Two like halves enclose a hoist's chain wheel, hold its bearings and lead the load chain in and out. Datum: the wheel's axis and the joint plane between the halves.

The wheel is 54 mm across and reaches 13 mm to each side. Each half holds a 6005 bearing from 16 to 28 mm, loaded with up to 6 kN. The chain is 5 x 15.3 mm, 17 mm wide. Its falls hang 23.8 mm left and right of the axis and sway 2.2 mm. A 6 mm stripper, 27.4 mm wide, comes up the middle from below.

The hoist body offers a face 22 mm out, a 58 mm pilot bore behind it, and M8 screws at (-31, 33), (31, 33) and (0, -44). A limit switch sits on the other half's pilot, with two M4 screws at (-34, 18) and (34, -18). Room: 50 mm sideways, 64 mm up and down. We need 300 a year.

Chain rubs here for the hoist's whole life, and the same piece must hold a bearing true. Ductile iron does both. At 300 a year it is milled from continuous-cast bar, with no pattern.

The block is 84 x 109 x 22 mm, with a 57.92 mm pilot that stands out 8 mm. The chain's way is a cross. For upright links it is 20 mm wide, against 17 + 2.2 mm. For flat ones it is 8.5 mm wide, against 5 + 2.2 mm, and 9.5 mm deep in each half. Slanted cuts ease its inner edges below the wheel.

The wheel gets a 58 mm room. The bearing seat ends at a 2 mm lip, which holds the outer ring. A bed 3.1 mm deep takes half the stripper.

Joint face, chain way, bearing seat and three dowel holes are cut in one set-up, so the halves' bearings line up. The pilot follows in a second.

CAD program (build123d, mm):

```python
"""Chain guide. One of two like halves, each with a bearing of the chain wheel."""

import math
from collections import namedtuple
from build123d import *

LEAD = 0.4
WHEEL_OD = 54
WHEEL_HALF = 13
LINK_GAP = 6.5
GUIDE_BOX, GUIDE_T, GUIDE_SPIGOT, GUIDE_LIP = (-42, 42, -62, 47), 22, (58, 8), 40
GUIDE_BOLTS, GUIDE_DOWELS, SWITCH_EARS = [(-31, 33), (31, 33), (0, -44)], [(-13, 40), (13, 40), (0, -55)], [(-34, 18), (34, -18)]
WAY_R, LINK_WAY, FLAT_WAY, LINK_DEEP = 23.8, 20, 8.5, 9.5  # the cross-shaped way of the chain, which sways 2.2 mm as the five pockets turn
WAY_EASE = (6, (22.6, -31), (16.5, -19))  # width, start and end of the cut that opens the way's inner edge toward the wheel
STRIPPER_HALF = 13.7
STRIPPER_T = 6
GUIDE_HOLE = 8.5
GUIDE_R = 6
PITCH = {3: 0.5, 4: 0.7, 5: 0.8, 6: 1, 8: 1.25, 10: 1.5, 12: 1.75, 16: 2, 20: 1.5, 25: 1.5, 36: 1.5}
BEARINGS = {6000: (10, 26, 8), 6001: (12, 28, 8), 6005: (25, 47, 12), 6202: (15, 35, 11)}
SEATS = {number: outside - 0.02 for number, (_, outside, _) in BEARINGS.items()}  # N7, where an outer ring has a shoulder on one side only
ON_BASE = (Align.CENTER, Align.CENTER, Align.MIN)
Z = Vector(0, 0, 1)
Bore = namedtuple("Bore", "at along d depth kind sink", defaults=("drill", 0))  # kind: drill, ream, dowel, tap or blind tap


def facing(point, way):
    """A place at a point, with its Z along a direction."""
    return Plane(origin=Vector(point), z_dir=way).location


def pilot_depth(bore):
    """How deep a hole is drilled: past the thread or the reamed length if it is blind."""
    return bore.depth + {"blind tap": 3 * PITCH.get(bore.d, 0), "dowel": 1}.get(bore.kind, 0)


def drill(bores):
    """Cuts holes in the piece that is being built. Threads are plain, at the major diameter."""
    for bore in {b[2:]: b for b in bores}.values():
        with Locations(*[facing(b.at, b.along) for b in bores if b[2:] == bore[2:]]):
            Cylinder(bore.d / 2, bore.depth, align=ON_BASE, mode=Mode.SUBTRACT)
            if pilot_depth(bore) > bore.depth:
                Cylinder((bore.d - (PITCH[bore.d] if "tap" in bore.kind else 0.2)) / 2, pilot_depth(bore), align=ON_BASE, mode=Mode.SUBTRACT)
            if bore.sink:
                Cone(bore.sink / 2, bore.d / 2, (bore.sink - bore.d) / 2, align=ON_BASE, mode=Mode.SUBTRACT)


def figure(points, plane=Plane.XY, holes=()):
    """A sketch through corners (x, y) or (x, y, radius), less round holes (x, y, diameter)."""
    with BuildSketch(plane) as sketch:
        with BuildLine():
            Polyline(*[p[:2] for p in points], close=True)
        make_face()
        for radius in {p[2] for p in points if len(p) > 2}:
            corners = [p[:2] for p in points if p[2:] == (radius,)]
            fillet([v for v in sketch.vertices() if any(math.dist((v.X, v.Y), c) < 1e-4 for c in corners)], radius)
        for x, y, d in holes:
            with Locations((x, y)):
                Circle(d / 2, mode=Mode.SUBTRACT)
    return sketch.sketch


def corners(box, radius=0, inset=0):
    x0, x1, y0, y1 = box
    tail = (radius,) if radius else ()
    return [(x0 + inset, y0 + inset, *tail), (x1 - inset, y0 + inset, *tail), (x1 - inset, y1 - inset, *tail), (x0 + inset, y1 - inset, *tail)]


def section(outside, inside=None):
    """Half the section of a turned piece."""
    return figure([*outside, *reversed(inside or [(0, outside[0][1]), (0, outside[-1][1])])], Plane.XZ)


def rod(d, z0, z1, at=(0, 0), mode=Mode.ADD):
    """A cylinder along Z in the piece that is being built."""
    with Locations((*at, min(z0, z1))):
        Cylinder(d / 2, abs(z1 - z0), align=ON_BASE, mode=mode)


def block(box, z0, z1, radius=0, mode=Mode.ADD):
    extrude(figure(corners(box, radius), Plane.XY.offset(z0)), z1 - z0, dir=Z, mode=mode)


def seat(d, mouth, floor, at=(0, 0), lead=LEAD):
    """A bore along Z with a lead-in at its mouth."""
    rod(d, mouth, floor, at, Mode.SUBTRACT)
    with Locations(facing((*at, mouth), Z if floor > mouth else -Z)):
        Cone(d / 2 + lead, d / 2, lead, align=ON_BASE, mode=Mode.SUBTRACT)


def chain_way(width, z):
    """The chain's way round the wheel and down both falls."""
    with BuildSketch(Plane.XY.offset(z)) as sketch:
        with BuildLine():
            arc = CenterArc((0, 0), WAY_R, 0, 180)
            for end in (0, 1):
                Line(arc @ end, arc @ end + (0, GUIDE_BOX[2] - 1))
        trace(line_width=width)
    return sketch.sketch


WHEEL_ROOM, BEARING_Z = (WHEEL_OD + 4, WHEEL_HALF + 1), WHEEL_HALF + 3
GUIDE_END, SPIGOT_D = GUIDE_T + GUIDE_SPIGOT[1], GUIDE_SPIGOT[0] - 0.08
STRIPPER_BED = (STRIPPER_HALF + 1, STRIPPER_T / 2 + 0.1)
GUIDE_BORES = [Bore((x, y, 0), Z, 5, 9, "dowel") for x, y in GUIDE_DOWELS]
GUIDE_TAPS = [Bore((x, y, GUIDE_T), -Z, 4, 8, "blind tap") for x, y in SWITCH_EARS]

with BuildPart() as part:
    block(GUIDE_BOX, 0, GUIDE_T, GUIDE_R)
    revolve(section([(SPIGOT_D / 2, GUIDE_T), (SPIGOT_D / 2, GUIDE_END - LEAD), (SPIGOT_D / 2 - LEAD, GUIDE_END)]), Axis.Z)
    rod(WHEEL_ROOM[0], 0, WHEEL_ROOM[1], mode=Mode.SUBTRACT)
    seat(SEATS[6005], WHEEL_ROOM[1], BEARING_Z + BEARINGS[6005][2])
    rod(GUIDE_LIP, 0, GUIDE_END, mode=Mode.SUBTRACT)
    extrude(chain_way(LINK_WAY, 0), LINK_GAP / 2, dir=Z, mode=Mode.SUBTRACT)
    extrude(chain_way(FLAT_WAY, 0), LINK_DEEP, dir=Z, mode=Mode.SUBTRACT)
    with BuildSketch():
        width, (x0, y0), (x1, y1) = WAY_EASE
        for s in (-1, 1):
            SlotCenterPoint((s * (x0 + x1) / 2, (y0 + y1) / 2), (s * x0, y0), width)
    extrude(amount=LINK_DEEP, mode=Mode.SUBTRACT)
    block((-STRIPPER_BED[0], STRIPPER_BED[0], GUIDE_BOX[2] - 1, 0), 0, STRIPPER_BED[1], mode=Mode.SUBTRACT)
    for spot in GUIDE_BOLTS:
        rod(GUIDE_HOLE, 0, GUIDE_T, spot, Mode.SUBTRACT)
    drill(GUIDE_BORES + GUIDE_TAPS)

result = part.part
```
